Please design the bracket that holds cables and air hoses on a robot's elbow. Axes: x along the forearm, y sideways, z up.

It sits on a flat land on the housing at z = 96, from y = -77 to 85, ending at x = 168. Beyond x = 136 the housing's sides stay within y = ±126, except below z = -36 on the +y side, where a web stands further out. From x = 171 a round nose of 113 mm radius begins, centred on y = 0, z = 0.

Three clamps:
- Conduit: face at y = 136, centred on x = 258, z = 58; two M6, 78 mm apart along x.
- Hose guide: face at z = 102, centred on x = 205, y = -94; two M5, 48 mm apart along y.
- Air hose: face at y = -136, centred on x = 156, z = -35; two M5, 48 mm apart along z.

The conduit, 36 mm off its face, may tug 100 N any way. 150 a year.

Three clamps face three ways round one housing, so a single saddle bent from 6 mm sheet can carry them all. It is laser-cut from S355, with two bends of 10 mm inside radius, and three M6 screws hold it on the land.

The strip over the top is 28 mm wide. Its legs hang at y = ±130, clear of the housing's sides. One leg widens forward into a plate for the conduit clamp, outside the round nose. The hose guide sits on a tongue that starts at y = -62. There the nose has fallen to √(113² - 62²) = 94.5 mm, so the tongue at 96 just clears it.

A 100 N tug up at the conduit acts 102 mm from the strip's middle and from its last screw. Twist and bending of 10 N m each make about 90 MPa, so stiffness sets the thickness. Six millimetres also gives the clamp screws a full thread without nuts.

The part in build123d (millimetres):

```python
"""Elbow strap."""

from collections import namedtuple
from build123d import *

X, Y, Z = Vector(1, 0, 0), Vector(0, 1, 0), Vector(0, 0, 1)
SIDES = (-1, 1)
PITCH = {3: 0.5, 4: 0.7, 5: 0.8, 6: 1, 8: 1.25, 10: 1.5, 12: 1.75, 16: 2, 20: 2.5}  # ISO 261, coarse
CLEAR = {3: 3.4, 4: 4.5, 5: 5.5, 6: 6.6, 8: 9, 10: 11, 12: 13.5, 16: 17.5, 20: 22}  # ISO 273
Holes = namedtuple("Holes", "points way d depth kind through pitch", defaults=("drill", True, None))


def facing(way, at=(0, 0, 0)):
    return Plane(origin=at, x_dir=Y if abs(way.X) > 0.5 else X, z_dir=way)


def grid(xs, ys, zs):
    return [Vector(x, y, z) for x in xs for y in ys for z in zs]


def row(count, pitch):
    return [(k - (count - 1) / 2) * pitch for k in range(count)]


def tapped(points, way, d, depth, through=False, pitch=None):
    return Holes(points, way, d, depth, "tap", through, pitch or PITCH[d])


def over(holes, grip):
    """The clearance holes of a piece, grip thick, that is screwed to these tapped holes."""
    return Holes([p + holes.way * grip for p in holes.points], holes.way, CLEAR[holes.d], grip)


Clamp = namedtuple("Clamp", "bore height width span foot screw")
BIG_CLAMP = Clamp(50, 36, 34, 78, 10, 6)
SMALL_CLAMP, LEAD_CLAMP, TWIN_CLAMP = (Clamp(d, 22, 20, 48, 8, 5) for d in (30, 18, 11))


def clamp_taps(clamp, at, way, across, depth, through=False):
    return tapped([Vector(at) + across * (s * clamp.span / 2) for s in SIDES], way, clamp.screw, depth, through)


SHEET = 6
STRAP_X, STRAP_WIDTH, STRAP_Z, STRAP_Y, STRAP_TAIL, STRAP_BEND = 156, 28, 96, 130, -70, 10
ELBOW_STRAP_TAPS = tapped(grid([STRAP_X], (-62, 4, 70), [STRAP_Z]), Z, 6, 10)
STRAP_CLAMP, HOSE_CLAMP = Vector(258, STRAP_Y + SHEET, 58), Vector(205, -94, STRAP_Z + SHEET)
STRAP_CLAMP_TAPS = clamp_taps(BIG_CLAMP, STRAP_CLAMP, Y, X, SHEET, True)
STRAP_HOSE_TAPS = clamp_taps(SMALL_CLAMP, HOSE_CLAMP, Z, Y, SHEET, True)
STRAP_LOOP_TAPS = clamp_taps(TWIN_CLAMP, (STRAP_X, -STRAP_Y - SHEET, STRAP_TAIL + 35), -Y, Z, SHEET, True)
STRAP_TOP = [(170, -104), (190, -126), (219, -126), (219, -62), (170, -62)]  # (x, y) of the tongue that carries the hose guide
STRAP_SIDE = [(170, 76), (310, 76), (310, 36), (200, 10), (142, 50)]  # (x, z) of the leg that carries the conduit
DOWN = (Align.CENTER, Align.CENTER, Align.MAX)


def outline(plane, corners):
    """A sketch through corners (u, v) or (u, v, radius)."""
    with BuildSketch() as sketch:
        area = sum(a[0] * b[1] - a[1] * b[0] for a, b in zip(corners, [*corners[1:], corners[0]]))
        Polygon(*[c[:2] for c in corners][::1 if area > 0 else -1], align=None)
        for u, v, radius in (c for c in corners if len(c) == 3):
            fillet(sketch.vertices().sort_by_distance((u, v, 0))[0], radius)
    return plane * sketch.sketch


def pilot_hole(holes):
    """Diameter and depth of the drill that goes before a tap or reamer."""
    if holes.kind == "tap":
        return round(holes.d - holes.pitch + 0.01, 1), holes.depth + 3 * holes.pitch
    return holes.d - 0.2, holes.depth + 2 * (holes.kind == "ream")


def drill(*groups):
    for holes in groups:
        with Locations(*[facing(holes.way, p) for p in holes.points]):
            Cylinder(holes.d / 2, holes.depth, align=DOWN, mode=Mode.SUBTRACT)
            if holes.kind in ("tap", "ream") and not holes.through:
                d, depth = pilot_hole(holes)
                Cylinder(d / 2, depth, align=DOWN, mode=Mode.SUBTRACT)


with BuildPart() as strap:
    (x0, x1), end = [STRAP_X + x for x in row(2, STRAP_WIDTH)], STRAP_SIDE[0][1]
    near, far = ([(s * STRAP_Y, STRAP_Z, STRAP_BEND), (s * STRAP_Y, z), (s * (STRAP_Y + SHEET), z), (s * (STRAP_Y + SHEET), STRAP_Z + SHEET, STRAP_BEND + SHEET)] for s, z in ((1, end), (-1, STRAP_TAIL)))
    extrude(outline(Plane.YZ.offset(x0), near + far[::-1]), STRAP_WIDTH)
    extrude(outline(Plane.XY.offset(STRAP_Z), STRAP_TOP), SHEET)
    extrude(outline(Plane.XZ.offset(-STRAP_Y), STRAP_SIDE + [(x0, end)]), -SHEET)
    drill(over(ELBOW_STRAP_TAPS, SHEET), STRAP_CLAMP_TAPS, STRAP_HOSE_TAPS, STRAP_LOOP_TAPS)

result = strap.part
```
